Three of these press a silicone tube shut against a curved bed in a peristaltic pump. Please design the roller itself.

- Axle: a fixed 4 mm pin, 18 mm from the rotor's axis. The roller's working surface must reach 24 mm from that axis.
- Bearings: two sealed 684 bearings, 4 × 9 × 4 mm, that slide onto the axle. A spacer 5.5 mm across and 11 mm long stands between their inner rings.
- Rotor discs: 20.2 mm apart. A shim 0.5 mm thick lies against each, and the bearing stack needs 0.2 mm of float.
- Tube: 1.6 mm wall, bores from 2.4 to 7.9 mm. It can push on one roller with 100 N.

The rotor turns at up to 300 rpm. A tube sometimes splits and wets everything, and the sample may be salty. We need 9,000 rollers a year.

Reach and axle set the diameter: 2 × (24 − 18) = 12 mm. The gap between the discs, less shims and float, sets the length at 19 mm. The largest tube lies about π × 7.9 / 2 + 2 × 1.6 = 15.6 mm wide when flat, so it stays on the roller.

I turn it from 304 stainless, since split tubes will wet it.

Each end has a bearing seat 8.99 mm across and 4 mm deep. The outer ring turns against the load, so it is the ring that must be tight, here by 0.01 mm. The inner ring can then slide on the axle.

Between the seats the bore is 7.6 mm. That leaves a 0.7 mm shoulder for each outer ring and about 1 mm round the spacer.

With 100 N in the middle of 15 mm between bearing centres, the bending stress is 375 N mm / 142 mm³ = 2.6 MPa. The outer edges have 0.3 mm chamfers, so that they do not cut the tube.

CAD program (CadQuery, mm):

```python
"""Roller."""

import cadquery as cq

ROLLER_D = 12
ROLLER_L = 19
ROLLER_BORE = 7.6
ROLLER_BEARING = (4, 9, 4)
SNUG = 0.01
ROLLER_SEAT = ROLLER_BEARING[1] - SNUG


def ring(bore, outside, length):
    return cq.Workplane("XY").circle(outside / 2).circle(bore / 2).extrude(length)


def rounds(places, d, z0, z1):
    """Plain holes, or pins, from z0 to z1."""
    return (
        cq.Workplane("XY", origin=(0, 0, z0))
        .pushPoints(places)
        .circle(d / 2)
        .extrude(z1 - z0)
    )


result = (
    ring(ROLLER_BORE, ROLLER_D, ROLLER_L)
    .edges("%CIRCLE")
    .edges(cq.selectors.RadiusNthSelector(-1))
    .chamfer(0.3)
    .cut(rounds([(0, 0)], ROLLER_SEAT, 0, ROLLER_BEARING[2]))
    .cut(rounds([(0, 0)], ROLLER_SEAT, ROLLER_L - ROLLER_BEARING[2], ROLLER_L))
)
```
